A trip solenoid sits in the wall between the poles of a circuit breaker, and its coil needs a part that carries the magnetic flux round the outside and locates coil and plunger on one axis. The coil comes ready wound on a bobbin 15.4 mm long and 8.4 mm in diameter; the plunger, put in afterwards from the rear, has a 3.5 mm body and a 1.8 mm push pin that leaves at the front, moves 3 mm forward with about 4 N, and is returned by a spring of 3.2 mm outer and 2.8 mm inner diameter that needs a seat at the front. The housing pocket is 18.2 mm long and 10.2 mm wide and runs from 5.9 mm below the plunger axis to 4.5 mm above it; 300,000 a year are wanted.

Flux that leaves the plunger must return through steel, and the wound bobbin must still go in. A U-shaped strip does both: the bobbin drops in from the open top, and the plunger then locks it in place.

The frame is pierced, cropped and folded from 1.21 mm low-carbon steel, 10 mm wide. Its base has a section of 12.1 mm², against 9.6 mm² in the plunger, so the base is not the bottleneck for the flux.

- The legs stand 15.6 mm apart inside, 0.2 mm more than the length of the bobbin. The bends must not take that up, because the square-edged ends of the bobbin reach 4.2 mm below the plunger axis. With an inner radius of 0.7 mm the bends would begin 3.9 mm down and leave only about 0.04 mm of end play. Their inner radius is therefore 0.4 mm: they begin 4.2 mm down, and the bobbin has the whole 0.2 mm.
- The front hole is 2.0 mm. It passes the 1.8 mm push pin and leaves a rim for the return spring to sit on.
- The rear hole is 3.8 mm. The air gap round the plunger is then only 0.15 mm, which the flux has to cross.

Outside, the frame is 18 mm long and 10.2 mm high, and the pocket holds it on all sides.

CAD program (CadQuery, mm):

```python
"""Solenoid frame."""

import cadquery as cq

MEDIUM = 1.21
FRAME_L = 18
FRAME_W = 10
FRAME_DROP = 5.8
FRAME_RISE = 4.4
PLUNGER_D = 3.5
PUSH_D = 1.8
BEND_R = 0.4  # inner radius of the bends, clear of the bobbin's square edges

height = FRAME_DROP + FRAME_RISE

# U-shaped strip, open at the top
inside = (
    cq.Workplane("XY", origin=(0, MEDIUM, MEDIUM - FRAME_DROP))
    .box(FRAME_W, FRAME_L - 2 * MEDIUM, height - MEDIUM, centered=(True, False, False))
    .edges("|X and <Z")
    .fillet(BEND_R)
)
frame = (
    cq.Workplane("XY", origin=(0, 0, -FRAME_DROP))
    .box(FRAME_W, FRAME_L, height, centered=(True, False, False))
    .edges("|X and <Z")
    .fillet(BEND_R + MEDIUM)
    .cut(inside)
)

# Holes for the push rod and the plunger
push_hole = cq.Workplane("XZ").circle((PUSH_D + 0.2) / 2).extrude(-MEDIUM)
plunger_hole = (
    cq.Workplane("XZ", origin=(0, FRAME_L - MEDIUM, 0))
    .circle((PLUNGER_D + 0.3) / 2)
    .extrude(-MEDIUM)
)

result = frame.cut(push_hole).cut(plunger_hole)
```
